This part closes a talking toy's pedestal from below and carries its electrics, 50,000 a year, indoors; heights are from the table, plan positions from the globe's axis, y forward. The pedestal's 2.5 mm wall, 165 × 168 outside, ends at height 7, and its 6 mm screw bosses end at 50 over (±44, −58) and at 20 over (±47, 44). It carries two boards 1.6 mm thick, one at height 28 (holes ±50, ±33 about (0, −11)), one at 11.5 (holes ±25, ±22 about (33, −12)), telephone and power sockets at x 26 and −24 on the rear edge, an audio socket at y 8 on the right, a slide switch at (0, −58), three AAA cells about (0, 52) behind a hooked door 79 × 39 × 1.6 with an M3 screw at (34, 52), and 10 mm feet at (±58, −46) and (±48, 60), of which each rear one bears 36 N.

One ABS moulding does all of this, since at 50,000 a year posts and cradles come free with the tool. The floor is 2.5 mm thick, and a lip 2 mm high stands inside the pedestal's wall with 0.3 mm of play.

The pedestal's bosses end high above the floor, so four tubes, 9.6 mm across, rise to meet them. The screw heads sink inside to 2.5 mm below each joint, and 10 mm screws do for both heights.

The two boards stand on 5.2 mm posts, one above the other, with 14.9 mm between them. Six slots, 2.4 mm wide, let air in.

The battery bay is 52.5 mm long, which leaves 8.2 mm beyond a 44.3 mm cell for contacts and springs. Its roof and walls shut the cells off from the boards, but for two slots of 1.1 × 3.4 mm in the roof, which pass the contacts' solder tags. The door lies flush in a 1.6 mm recess, with two slots for its hooks and a seat for a brass insert, so the thread survives many openings. The door's hooks are drawn to reach 2.5 mm past its end, and its designer is asked to shorten them to 2.1 mm before the tools are cut. At 2.5 mm the one at y 42 comes within 0.01 mm of the screw tube at (−47, 44), though the door has 0.25 mm of play that way. A reach of 2.1 mm leaves 0.4 mm there, and still spans the thickened floor that the hooks hold on, which ends 1.5 mm past the door. Each foot sits in a recess 1 mm deep.

CAD program (CadQuery, mm):

```python
"""Bottom."""

import math
import cadquery as cq

WALL = 2.5  # housings
DRAFT = 0.7
BORE_DRAFT = 0.55
BIG, SMALL = 3.0, 2.6  # tapping screws in housings and in mechanisms
PILOT = {BIG: 2.4, SMALL: 2.05}
CLEAR = {BIG: 3.3, SMALL: 2.9}
BOSS = {BIG: 6.0, SMALL: 5.2}
WELL = {BIG: 6.6, SMALL: 5.8}
WELL_WALL = 1.5
LEAD_IN = 0.4
STUB_ROOM, STUB_WIDE = 0.7, 6  # left for the stub of a mould's gate
PEDESTAL_HALF, PEDESTAL_FRONT, PEDESTAL_REAR, PEDESTAL_FULL = 82.5, 90, 78, (2.5, 2.9)
PEDESTAL_Z = 7
PHONE_X = 26
PHONE_JACK = (14, 18, 17)
POWER_X = -24
POWER_JACK = (9, 14, 11)
AUDIO_Y = 8
AUDIO_JACK = (8, 14, 9)
BOTTOM_Z, FLOOR_Z = 2, 4.5
BOTTOM_SCREWS = [((44, -58), 50), ((-44, -58), 50), ((47, 44), 20), ((-47, 44), 20)]  # place and height of the joint
FEET = [(58, -46), (-58, -46), (48, 60), (-48, 60)]
BAY_Y, BAY_LONG, BAY_TOP, BAY_WALL, DOOR = 52, 52.5, 14.5, 1.8, 1.6  # three AAA cells
CELL_PITCH = 11.5
CELL_Z = 9.1
DOOR_SIZE, DOOR_SCREW_X, DOOR_SEAT, DOOR_CUP = (79, 39), 34, 2.4, 9.6
DOOR_HOOKS = (-10, 10)
HOOK_WIDE = 8
HOOK_Z = 5.6
NAIL_NOTCH = (12, 1.2)
RETAINER, INSERT, INSERT_Z = (6, 0.5), (4, 4), 12  # the door's M3 screw stays in the door and runs in brass
CONTACT_SIZE = (10, 10.6)
VENTS, VENT = [(x, -10) for x in range(-40, -9, 6)], (2.4, 36)
SWITCH = (0, -58)
SWITCH_SPAN = 20
SWITCH_Z = 10
MAIN_AT = (0, -11, 28)
MAIN_HOLES = [(x, y) for x in (-50, 50) for y in (-33, 33)]
PHONE_AT = (33, -12, 11.5)
PHONE_HOLES = [(x, y) for x in (-25, 25) for y in (-22, 22)]


def polar(r, angle):
    return r * math.cos(math.radians(angle)), r * math.sin(math.radians(angle))


def placed(at, places):
    return [(at[0] + x, at[1] + y) for x, y in places]


def peg(at, d, root, tip, taper=DRAFT):
    """A round post or core pin, d across at its tip and wider toward its root."""
    long = abs(tip - root)
    way = cq.Vector(0, 0, math.copysign(1, tip - root))
    return cq.Solid.makeCone(d / 2 + lean(long, taper), d / 2, long, cq.Vector(*at, root), way)


def brick(xs, ys, root, tip, taper=DRAFT):
    """A rib or pocket, xs by ys at its tip and wider toward its root."""
    (x0, x1), (y0, y1), long = sorted(xs), sorted(ys), abs(tip - root)
    grow = lean(long, taper)
    low, high = (grow, 0) if tip > root else (0, grow)
    wedge = cq.Solid.makeWedge(x1 - x0 + 2 * low, long, y1 - y0 + 2 * low, low - high, low - high, x1 - x0 + low + high, y1 - y0 + low + high)
    return wedge.moved(cq.Location((x0 - low, y1 + low, min(root, tip)), (1, 0, 0), 90))


def posts(places, d, root, tip, taper=DRAFT):
    return cq.Workplane().newObject([peg(at, d, root, tip, taper) for at in places])


def holes(places, d, start, end):
    return cq.Workplane(origin=(0, 0, start)).pushPoints(places).circle(d / 2).extrude(end - start)


def bores(places, d, mouth, end):
    """Cored holes, d across at the mouth and narrower toward the end."""
    return posts(places, d - 2 * lean(abs(end - mouth), BORE_DRAFT), mouth, end, BORE_DRAFT)


def lead_ins(places, d, face, toward, size=LEAD_IN):
    """Chamfers the mouths of holes that run from a face toward a depth."""
    return posts(places, d - 0.1, face, face + math.copysign(size + 0.05, toward - face), 45)


def ring(points, parts=8):
    """A smooth closed outline through the points, in equal parts."""
    p, step = [cq.Vector(*q) for q in points], len(points) // parts
    at = lambda k: p[k % len(p)]
    way = lambda k: ((at(k + 1) - at(k - 1)) * 8 - at(k + 2) + at(k - 2)) * (1 / 12)
    return cq.Wire.assembleEdges([
        cq.Edge.makeSpline([at(k + j) for j in range(step + 1)], tangents=[way(k), way(k + step)], parameters=list(range(step + 1)), scale=False)
        for k in range(0, len(p), step)
    ])


def skin(*bands):
    """A solid whose side is lofted band by band through closed outlines; the first and the last outline are flat."""
    sides = [face for band in bands for face in cq.Solid.makeLoft(band, len(band) == 2).Faces() if face.geomType() != "PLANE"]
    ends = [cq.Face.makeFromWires(bands[0][0]), cq.Face.makeFromWires(bands[-1][-1])]
    return cq.Solid.makeSolid(cq.Shell.makeShell(sides + ends)).fix()


def squircle(half, front, rear, full, count=56):
    """A rounded square in plan. full: 2 is an ellipse; a pair if front and rear differ."""
    points = []
    for k in range(count):
        c, s = polar(1, 360 * k / count + 90)
        n = full[s < 0] if isinstance(full, tuple) else full
        r = (abs(c / half) ** n + abs(s / (front if s > 0 else rear)) ** n) ** (-1 / n)
        points.append((r * c, r * s))
    return points


def level(points, z):
    return ring([(x, y, z) for x, y in points])


def quarter(r, turn=90, steps=5):
    """Steps along an edge radius: how far in from the wall, and how far along it."""
    return [(r - polar(r, turn * k / steps)[0], polar(r, turn * k / steps)[1]) for k in range(steps + 1)]


def lean(height, angle=DRAFT):
    return height * math.tan(math.radians(angle))


def pedestal_plan(inset):
    """The pedestal's outline, drawn in evenly all round."""
    plan = squircle(PEDESTAL_HALF, PEDESTAL_FRONT, PEDESTAL_REAR, PEDESTAL_FULL)
    outs = [cq.Vector(y1 - y0, x0 - x1, 0).normalized() for (x0, y0), (x1, y1) in zip(plan[-1:] + plan, plan[1:] + plan[:1])]
    return [(x - out.x * inset, y - out.y * inset) for (x, y), out in zip(plan, outs)]


def rear_y(x, inset=0):
    """How far back the pedestal's wall lies at x."""
    n = PEDESTAL_FULL[1]
    return -(PEDESTAL_REAR - inset) * (1 - abs(x / (PEDESTAL_HALF - inset)) ** n) ** (1 / n)


# place, turn and size
JACKS = [((PHONE_X, rear_y(PHONE_X + PHONE_JACK[0] / 2, WALL + 0.5), FLOOR_Z + 1), 0, PHONE_JACK),
         ((POWER_X, rear_y(POWER_X - POWER_JACK[0] / 2, WALL + 0.5), FLOOR_Z), 0, POWER_JACK),
         ((PEDESTAL_HALF - WALL - 0.9, AUDIO_Y, FLOOR_Z + 1.5), 90, AUDIO_JACK)]
SWITCH_SCREWS = placed(SWITCH, [(-SWITCH_SPAN / 2, 0), (SWITCH_SPAN / 2, 0)])
DOOR_SCREW, DOOR_END, CUP_Z = [(DOOR_SCREW_X, BAY_Y)], -DOOR_SIZE[0] / 2, BOTTOM_Z + DOOR + DOOR_SEAT
CONTACTS = [(-1, -1, 1), (1, -0.5, 2), (-1, 0.5, 2), (1, 1, 1)]

half, wide, ledge = BAY_LONG / 2, 1.5 * CELL_PITCH + 0.3, BOTTOM_Z + DOOR

edge = [level(pedestal_plan(0.8 + a), BOTTOM_Z + 3 - b) for a, b in quarter(3)[::-1]]
part = (
    cq.Workplane(obj=skin(edge, [edge[-1], level(pedestal_plan(0.6), PEDESTAL_Z)]))
    .union(skin([level(pedestal_plan(WALL + 0.3), PEDESTAL_Z), level(pedestal_plan(WALL + 0.4), PEDESTAL_Z + 2)]))
    .cut(skin([level(pedestal_plan(WALL + 2), FLOOR_Z), level(pedestal_plan(WALL + 1.6), PEDESTAL_Z + 2)]))
)
for place, turn, (across, deep, high) in JACKS:  # cradles of the sockets
    on, floor = cq.Location(place, (0, 0, 1), turn), FLOOR_Z - place[2]
    part = (
        part.union(brick((-across / 2 - 1.5, across / 2 + 1.5), (3, deep + 1.5), floor - 0.5, 5).moved(on))
        .cut(brick((-across / 2 - 0.1, across / 2 + 0.1), (-0.1, deep + 0.1), 12, 0).moved(on))
        .cut(brick((-across / 2, across / 2), (-4, 1), 12, PEDESTAL_Z - place[2]).moved(on))
    )
for at, joint in BOTTOM_SCREWS:
    part = (
        part.union(posts([at], WELL[BIG] + 2 * WELL_WALL, FLOOR_Z, joint))
        .cut(posts([at], WELL[BIG], BOTTOM_Z, joint - WALL))
        .cut(holes([at], CLEAR[BIG], joint - WALL, joint))
    )
part = part.cut(holes(FEET, 10.6, BOTTOM_Z, BOTTOM_Z + 1))

# battery bay
frame = (
    cq.Workplane(origin=(0, BAY_Y, FLOOR_Z))
    .rect(DOOR_SIZE[0] + 3, DOOR_SIZE[1] + 3)
    .extrude(1)
    .edges("|Z")
    .fillet(4)
)
recess = (
    cq.Workplane(origin=(0, BAY_Y, BOTTOM_Z))
    .rect(DOOR_SIZE[0] + 0.5, DOOR_SIZE[1] + 0.5)
    .extrude(DOOR)
    .edges("|Z")
    .fillet(3.2)
)
stub = (  # takes the stub of the door's gate
    cq.Workplane(origin=(0, BAY_Y + DOOR_SIZE[1] / 2, BOTTOM_Z))
    .rect(STUB_WIDE, 2 * STUB_ROOM)
    .extrude(DOOR)
)
part = (
    part.union(frame)
    .union(brick((-half - BAY_WALL, half + BAY_WALL), (BAY_Y - wide - BAY_WALL, BAY_Y + wide + BAY_WALL), FLOOR_Z, BAY_TOP + BAY_WALL))
    .union(posts(DOOR_SCREW, DOOR_CUP + 4, FLOOR_Z, INSERT_Z - INSERT[1]))
    .union(posts(DOOR_SCREW, 2 * INSERT[0] + 1, FLOOR_Z, INSERT_Z))
    .cut(recess.union(stub))
    .cut(brick((-half, half), (BAY_Y - wide, BAY_Y + wide), ledge, BAY_TOP, taper=0.5))
    .cut(holes(DOOR_SCREW, DOOR_CUP + 0.6, ledge, CUP_Z))
    .cut(holes(DOOR_SCREW, RETAINER[0] + 0.4, CUP_Z, CUP_Z + RETAINER[1] + 0.1))
    .cut(holes(DOOR_SCREW, CLEAR[BIG], CUP_Z, INSERT_Z))
    .cut(bores(DOOR_SCREW, INSERT[0], INSERT_Z, INSERT_Z - INSERT[1]))
    .cut(holes([(-DOOR_END, BAY_Y)], NAIL_NOTCH[0], BOTTOM_Z, BOTTOM_Z + NAIL_NOTCH[1]))
)
for y in DOOR_HOOKS:
    part = part.cut(brick((DOOR_END - 0.25, DOOR_END + 6), (BAY_Y + y - HOOK_WIDE / 2 - 0.3, BAY_Y + y + HOOK_WIDE / 2 + 0.3), ledge, HOOK_Z, taper=0))
for k in (-0.5, 0.5):
    part = part.union(brick((-15, 15), (BAY_Y + k * CELL_PITCH - 0.5, BAY_Y + k * CELL_PITCH + 0.5), BAY_TOP, CELL_Z + 1))
keepers, tags = [], []
for end, middle, cells in CONTACTS:  # slots for the edges of the contacts
    y, reach = BAY_Y + middle * CELL_PITCH, (CONTACT_SIZE[0] + (cells - 1) * CELL_PITCH) / 2
    for side in (-1, 1):
        keepers += [brick((end * (half - 2.3), end * (half - 1.2)), (y + side * (reach - 1), y + side * (reach + 0.9)), BAY_TOP, CELL_Z, taper=0.5),
                    brick((end * (half - 2), end * (half + 0.5)), (y + side * (reach + 0.1), y + side * (reach + 1.1)), BAY_TOP, CELL_Z + 0.2, taper=0.5)]
    if cells == 1:
        tags.append(brick((end * (half - 1), end * (half + 0.1)), (y - 1.7, y + 1.7), BAY_TOP, BAY_TOP + BAY_WALL, taper=0))
part = part.union(cq.Workplane().newObject(keepers)).cut(cq.Workplane().newObject(tags))

# vents, power switch and boards
vents = (
    cq.Workplane(origin=(0, 0, BOTTOM_Z))
    .pushPoints(VENTS)
    .slot2D(VENT[1], VENT[0], 90)
    .extrude(FLOOR_Z - BOTTOM_Z)
)
part = part.cut(vents).cut(brick((SWITCH[0] - 4, SWITCH[0] + 4), (SWITCH[1] - 2, SWITCH[1] + 2), FLOOR_Z, BOTTOM_Z))
for places, top in ((SWITCH_SCREWS, SWITCH_Z), (placed(MAIN_AT, MAIN_HOLES), MAIN_AT[2]), (placed(PHONE_AT, PHONE_HOLES), PHONE_AT[2])):
    end = max(top - 22, FLOOR_Z - 0.7)
    part = (
        part.union(posts(places, BOSS[SMALL], FLOOR_Z, top))
        .cut(bores(places, PILOT[SMALL], top, end))
        .cut(lead_ins(places, PILOT[SMALL], top, end))
    )

result = part
```
